A camera tray is slung below its tilt axis. At one end a servo horn has to turn it, and this part joins the two. Datum: the tilt axis.

- Horn: round nylon, 15.5 mm diameter, with a 6 mm hub that stands 1 mm proud of its face, and four M2 holes on an 11.5 mm circle. Two of them are enough.
- Tray: 24.5 mm wide, underside 32 mm below the axis. Its end face has two M2 threads 16 mm apart, 29 mm below the axis.
- The servo gives up to 0.2 N·m when stalled.
- In a hard landing this end of the tray weighs 5.5 N.
- The tray must turn true about the axis, ±60°.
- Flown outdoors, so keep it light. 1,000 a year.

The horn face and the tray's end face are parallel, so a flat plate joins them without a bend. I rout it from 1.5 mm 7075-T6.

It is as wide as the tray, 24.5 mm, and ends flush with the tray's underside. Over the axis it closes in a rounded top, about 7.3 mm up, which leaves 4 mm of metal above the bore.

The bolt holes have clearance and cannot centre anything, so the horn's hub does. It enters a 6.1 mm bore with a 0.3 mm chamfer on the horn side. Two bolts, level with the axis, carry the torque: 0.2 / 0.0115 = 17 N each, or about 6 MPa on the edge of a hole.

Halfway down, an 11 mm hole takes out metal. It leaves 13.5 mm of width, far more than 5.5 N asks for.

The part in CadQuery (millimetres):

```python
"""Drive hanger."""

import cadquery as cq

TILT_Z = 32
M2_CLEAR = 2.2
LEAD_IN = 0.3
SHEET = 1.5
CORNER_R = 1
HORN_HUB_D = 6
HORN_BOLTS = 11.5
HORN_BOLT_TURNS = (90, 0)  # degrees; this plate takes the second, level with the axis
PILOT_BORE = HORN_HUB_D + 0.1
TRAY_W = 24.5
TRAY_SCREWS = 16
TRAY_SCREW_Z = 3
HANGER_SHOULDER = 1.5  # above the tilt axis
HANGER_APEX = 8.5
HANGER_R = (4, 8)  # shoulders, apex
HANGER_HOLE = (11, -16)  # diameter, height


def hanger_plate(thickness):
    half = TRAY_W / 2
    return (
        cq.Workplane("XY")
        .polyline([(-half, -TILT_Z), (half, -TILT_Z), (half, HANGER_SHOULDER), (0, HANGER_APEX), (-half, HANGER_SHOULDER)])
        .close()
        .extrude(thickness)
        .edges("|Z").edges(">>Y[-2]").fillet(HANGER_R[0])
        .edges("|Z").edges("<Y").fillet(CORNER_R)
        .edges("|Z").edges(">Y").fillet(HANGER_R[1])
        .faces(">Z").workplane(origin=(0, 0, thickness))
        .pushPoints([(0, HANGER_HOLE[1])])
        .hole(HANGER_HOLE[0])
        .pushPoints([(side * TRAY_SCREWS / 2, TRAY_SCREW_Z - TILT_Z) for side in (1, -1)])
        .hole(M2_CLEAR)
    )


def horn_face(part, thickness, turn):
    """Pilot bore and bolt holes for a round horn on the top face of the part."""
    return (
        part.faces(">Z").workplane(origin=(0, 0, thickness))
        .pushPoints([(0, 0)])
        .cskHole(PILOT_BORE, PILOT_BORE + 2 * LEAD_IN, 90)
        .polarArray(HORN_BOLTS / 2, turn, 360, 2)
        .hole(M2_CLEAR)
    )


result = horn_face(hanger_plate(SHEET), SHEET, HORN_BOLT_TURNS[1])
```
